A user spins a drill chuck open and shut by its outer sleeve, often with oily fingers, against less than 0.3 N m. The sleeve also covers the moving jaws' tails from chips. With heights from the spindle seat, it is carried by a hardened ring whose seat runs from 26 to 33.6 and measures 41.09 mm once fitted to its nut; a 44 mm shoulder ends the seat. At the rear it turns round a fixed 40.85 mm flange between 2.1 and 6.5. The jaw tails swing out to 21.05 mm from the axis, at a height of about 6. The outside may not exceed 55 mm, weight counts on a hand-held drill, and 8,000 are made a year.

Only a hand drives this piece, so it needs no hardening after machining. Tube of 42CrMo4, sold already quenched and tempered, is turned, fluted, ground in the bore and polished.

One 41 mm bore serves both ends: it presses 0.09 mm tight onto the fitted ring and runs round the rear flange with 0.15 mm of play, so it covers the tails without rubbing. Between them a 42.6 mm recess clears the jaw tails by 0.25 mm. Ramps at its ends let a boring tool run in and out.

At 45.5 mm outside, the wall over the recess is 1.45 mm, and 1.15 under the flutes, which keeps it light. Eighteen flutes, about 2.9 mm wide and 0.3 deep, give oily fingers a hold. They follow the outline down the tapers at both ends; the front taper meets the 44 mm shoulder without a step.

CAD program (build123d, mm):

```python
"""Sleeve."""

from math import radians, tan
from build123d import *

LEAD_IN = 0.8  # length of the 15 degree chamfers of the press fits
GROOVE_Z = 25.5
SLEEVE_BORE = 41
SLANT = 15
TAPER = tan(radians(SLANT))
GEAR_D = 44
SEAM_Z = 33.6
SLEEVE_D, SLEEVE_Z = 45.5, 2.2
SLEEVE_TAPER_L = 3  # at both ends
RECESS_D, RECESS_Z0, RECESS_Z1, RECESS_RAMP = 42.6, SLEEVE_Z + SLEEVE_TAPER_L, GROOVE_Z, 0.8  # room for the jaws' tails
FLUTES, FLUTE_FLOOR, FLUTE_DEPTH, FLUTE_ROUND = 18, 2, 0.3, 0.5


def sleeve_outline():
    """(r, z) along the sleeve's outside, which the flutes follow."""
    return [(GEAR_D / 2, SLEEVE_Z), (SLEEVE_D / 2, SLEEVE_Z + SLEEVE_TAPER_L), (SLEEVE_D / 2, SEAM_Z - SLEEVE_TAPER_L), (GEAR_D / 2, SEAM_Z)]


bore, recess = SLEEVE_BORE / 2, RECESS_D / 2
with BuildPart() as sleeve:
    with BuildSketch(Plane.XZ):
        Polygon(
            (bore, SLEEVE_Z), *sleeve_outline(), (bore + LEAD_IN * TAPER, SEAM_Z), (bore, SEAM_Z - LEAD_IN),
            (bore, RECESS_Z1 + RECESS_RAMP), (recess, RECESS_Z1),
            (recess, RECESS_Z0), (bore, RECESS_Z0 - RECESS_RAMP), align=None)
    revolve(axis=Axis.Z)
    with BuildPart(mode=Mode.PRIVATE) as flute:
        wide = FLUTE_FLOOR + 2 * FLUTE_ROUND
        for r, z in sleeve_outline():
            with BuildSketch(Plane.XY.offset(z)), Locations((r - FLUTE_DEPTH + wide / 2, 0)):
                RectangleRounded(wide, wide, FLUTE_ROUND)
        loft(ruled=True)
    with PolarLocations(0, FLUTES):
        add(flute.part, mode=Mode.SUBTRACT)

result = sleeve.part
```
